The base axis of a welding robot is driven through a gear on a hollow sleeve, which feeds a reducer at up to 1,290 rpm with 87 N m at peak; 1,000 are needed a year. Taking the sleeve's flange face as zero, the gear stands on that face (100 mm across, with a 75.96 mm pilot and six M5 threads, 6.5 mm deep, on an 89 mm circle) and meshes with a 27-tooth pinion of module 2, whose axis is 116 mm away and whose teeth run from 1.5 mm below zero to 15 mm above. It turns in grease in a round room 188 mm across with its roof at 17 mm, from which a 90 mm bearing ring hangs down to 16 mm, while the reducer's own wheels turn 8 mm below zero.

A centre distance of 116 mm at module 2 needs 116 teeth in all, so the gear has 89. It measures 182 mm over the tips and clears the wall by 3 mm.

The peak tooth force is 87/0.089 = 980 N. On a 14 mm face that is only 35 N/mm² over width and module, so wear of the flanks matters more than breakage. The gear is 16MnCr5, turned, drilled, hobbed and case-hardened. Its 76 mm bore is ground last, so that the teeth run true on the pilot.

Inside the rim the web is only 9.5 mm thick. That sinks the M5 heads, which end at 14.5 mm. On a full 14 mm disc they would reach 19 mm and strike the roof. A short cone from 141 to 150 mm joins web and rim.

CAD program (FreeCAD, mm):

```python
"""Centre gear, drawn with the sleeve's flange face, the brief's zero, at z = 256."""

import FreeCAD as App
import Part
from FreeCAD import Vector
from math import acos, cos, degrees, radians, sin, tan

LEAD = 0.5
CLEARANCE = {3: 3.4, 4: 4.5, 5: 5.5, 6: 6.6, 8: 9, 10: 11, 12: 13.5, 16: 18}
BACKLASH = 0.04
J1_MODULE = 2
J1_TEETH = (27, 89)
J1_GEAR_Z = 256
J1_GEAR_WEB = 9.5


def polar(r, angle):
    return r * cos(radians(angle)), r * sin(radians(angle))


def circle_of(pcd, count, start=0):
    return [polar(pcd / 2, start + 360 * k / count) for k in range(count)]


def half_section(points):
    """Corners (diameter, z) or (diameter, z, chamfer) of a turned section, as points in the XZ plane with the chamfers cut."""
    corners = [(Vector(p[0] / 2, 0, p[1]), p[2] if len(p) > 2 else 0) for p in points]
    out = []
    for (a, _), (b, size), (c, _) in zip(corners[-1:] + corners, corners, corners[1:] + corners[:1]):
        out += [b + (a - b).normalize() * size, b + (c - b).normalize() * size] if size else [b]
    return out


def turned(points, start=0):
    """Revolves a turned section about Z, from a start angle."""
    outline = half_section(points)
    section = Part.Face(Part.makePolygon(outline + outline[:1]))
    section = section.rotated(Vector(0, 0, 0), Vector(0, 0, 1), start)
    return section.revolve(Vector(0, 0, 0), Vector(0, 0, 1), 360)


def spline(points):
    curve = Part.BSplineCurve()
    curve.interpolate(points)
    return curve.toShape()


def cut_teeth(body, module, teeth, z0, z1):
    """Cuts the gaps between 20 degree involute teeth; the first tooth lies on +x."""
    pitch, root, tip = module * teeth / 2, module * (teeth / 2 - 1.25), module * (teeth / 2 + 1.2)
    base = pitch * cos(radians(20))

    def involute(r):
        pressure = acos(min(base / r, 1))
        return degrees(tan(pressure) - pressure)

    half = 90 / teeth + degrees(BACKLASH * module / 2 / pitch) - involute(pitch)
    radii = [root + (tip - root) * k / 4 for k in range(5)]
    one, other = ([Vector(*polar(r, 180 / teeth + side * (half + involute(r))), z0) for r in radii] for side in (1, -1))
    gap = Part.Face(Part.Wire([
        spline(one),
        Part.makeLine(one[-1], other[-1]),
        spline(other),
        Part.makeLine(other[0], one[0]),
    ]))
    cutter = gap.extrude(Vector(0, 0, z1 - z0))
    return body.cut([cutter.rotated(Vector(0, 0, 0), Vector(0, 0, 1), 360 * k / teeth) for k in range(teeth)])


def tip_d(module, teeth):
    return module * (teeth + 2)


CENTRE_GEAR = [
    (76, J1_GEAR_Z, LEAD),
    (tip_d(J1_MODULE, J1_TEETH[1]), J1_GEAR_Z, LEAD),
    (tip_d(J1_MODULE, J1_TEETH[1]), J1_GEAR_Z + 14, LEAD),
    (150, J1_GEAR_Z + 14),
    (141, J1_GEAR_Z + J1_GEAR_WEB),
    (76, J1_GEAR_Z + J1_GEAR_WEB, LEAD),
]

# The section starts in the middle of a tooth gap, so that no seam crosses a tooth
gear = turned(CENTRE_GEAR, 180 / J1_TEETH[1])

# Clearance holes for the M5 screws
gear = gear.cut([
    Part.makeCylinder(CLEARANCE[5] / 2, J1_GEAR_WEB + 1, Vector(x, y, J1_GEAR_Z - 0.5))
    for x, y in circle_of(89, 6)
])

gear = cut_teeth(gear, J1_MODULE, J1_TEETH[1], J1_GEAR_Z, J1_GEAR_Z + 14)

result = gear
Part.show(result)
```
